This shaft carries a robot's forearm; 80 a year. Stations run along it from the worm's plane.

A bronze worm wheel drives it by friction. The wheel's bore is a double cone of 7° half angle, 38 mm at its faces, -8 and 11, and narrowest at 1.5. A loose steel cone enters from the positive side; it has a 26 mm hexagon bore and must slide, and its back is at 15. The other side needs a cone that cannot move.

Next come a shim, a bearing of 25 mm bore from 16 to 23, a spacer to 25.5, and a hub with an 18 mm square to 33. Springs push all these toward the wheel with 7.7 kN, held by a washer at 39.5 and an M8 screw. They may creep 1 mm as the cones wear. A bearing of 20 mm bore sits from -21 to -9. The clutch slips at 185 N m.

The fixed cone is turned in one piece with the shaft: 38 mm at its base and 35.8 mm at its tip, which stops 0.7 mm short of the wheel's waist. It rubs on bronze whenever the clutch slips, so the steel is 42CrMo4, with the cone hardened and ground together with the journals.

Beyond it a 25.92 mm hexagon guides the loose cone. It ends at 13.6, which is 1.4 mm short of that cone's back, and the square starts 1.4 mm before the hub. Shim, bearing ring and hub can thus follow the wear without landing on a shoulder. For the same reason the 25 mm journal is ground to slide in its bearing, while the 20 mm one is a light press.

The 17.97 mm square is the weakest section. At 185 N m its shear is 185,000 / (0.208 x 17.97³) = 153 MPa, or about 157 with the screw's hole in it, which this steel carries. The end is tapped M8, 18 mm deep, for the screw that holds the springs.

The part in CadQuery (millimetres):

```python
"""Elbow shaft."""

import math
import cadquery as cq

LEAD_IN = 0.5  # chamfer on seats and shaft ends
BEARING_FIT = 0.01  # k5 journals are so much larger, N7 housings smaller
FLATS_PLAY = 0.08  # off a driving square or hexagon
COARSE = {8: 1.25}  # ISO 261 pitches
CORE = {8: 6.8}  # tap drills
ELBOW_SET = dict(faces=(-8, 11), seat=29, hexagon=26, cone=(38, 7), bearing=(25, 37, 7), square=18, hub_end=33,
                 spring=(30.5, 60, 2.5), springs=2, dish=0.6, shim=(30, 42, 0.3))
CONE_GAP = 1.4
CONE_SHIM = 1  # behind the sliding cone of shoulder and elbow, chosen to centre the throat on the worm
SPACER_AT = 23
HUB_START = 25.5
HUB_PLAY = 0.03
ELBOW_TAIL_BEARING = (20, 42, 12)
ELBOW_TAIL_AT = -9

drive = ELBOW_SET
tail_bearing = ELBOW_TAIL_BEARING
tail_at = ELBOW_TAIL_AT

tail = tail_bearing[0] + BEARING_FIT
journal = drive["bearing"][0] - BEARING_FIT

# The tip and the base of the cone that enters the wheel from -Z
low, high = drive["faces"]
cone_d, cone_angle = drive["cone"]
tip_z = (low + high) / 2 - CONE_GAP / 2
tip_d = cone_d - 2 * (tip_z - low) * math.tan(math.radians(cone_angle))

start = tail_at - tail_bearing[2] + 0.2
flats_end = SPACER_AT - drive["bearing"][2] - CONE_SHIM - CONE_GAP
end = drive["hub_end"] + drive["shim"][2] + drive["springs"] * (drive["spring"][2] + drive["dish"])

shaft = (
    cq.Workplane("XZ")
    .polyline([
        (0, start),
        (tail / 2 - LEAD_IN, start),
        (tail / 2, start + LEAD_IN),
        (tail / 2, tail_at),
        (tail / 2 + 2, tail_at),
        (tail / 2 + 2, low - 0.5),
        (cone_d / 2, low - 0.5),
        (cone_d / 2, low),
        (tip_d / 2, tip_z),
        (drive["seat"] / 2, tip_z),
        (drive["seat"] / 2, flats_end),
        (journal / 2, flats_end),
        (journal / 2, end),
        (0, end),
    ])
    .close()
    .revolve(360, (0, 0), (0, 1))
)

# Driving hexagon, with corners on the X axis
hexagon_corners = (drive["hexagon"] - FLATS_PLAY) / math.cos(math.radians(30))
hexagon_flats = (
    cq.Workplane("XY", origin=(0, 0, tip_z + 0.2))
    .circle(drive["hexagon"])
    .polygon(6, hexagon_corners)
    .extrude(flats_end - tip_z - 0.2)
)

# Driving square
square = drive["square"] - HUB_PLAY
square_start = HUB_START - CONE_GAP
square_flats = (
    cq.Workplane("XY", origin=(0, 0, square_start))
    .circle(square)
    .rect(square, square)
    .extrude(end - square_start)
)

shaft = shaft.cut(hexagon_flats).cut(square_flats)

# Blind M8 thread; the tap drill goes two pitches deeper
shaft = (
    shaft
    .faces(">Z").workplane(origin=(0, 0, end))
    .hole(CORE[8], 18 + 2 * COARSE[8])
    .faces(">Z").workplane(origin=(0, 0, end))
    .cskHole(8, 8 + 2 * 1.3, 90, 18)
)

result = shaft
```
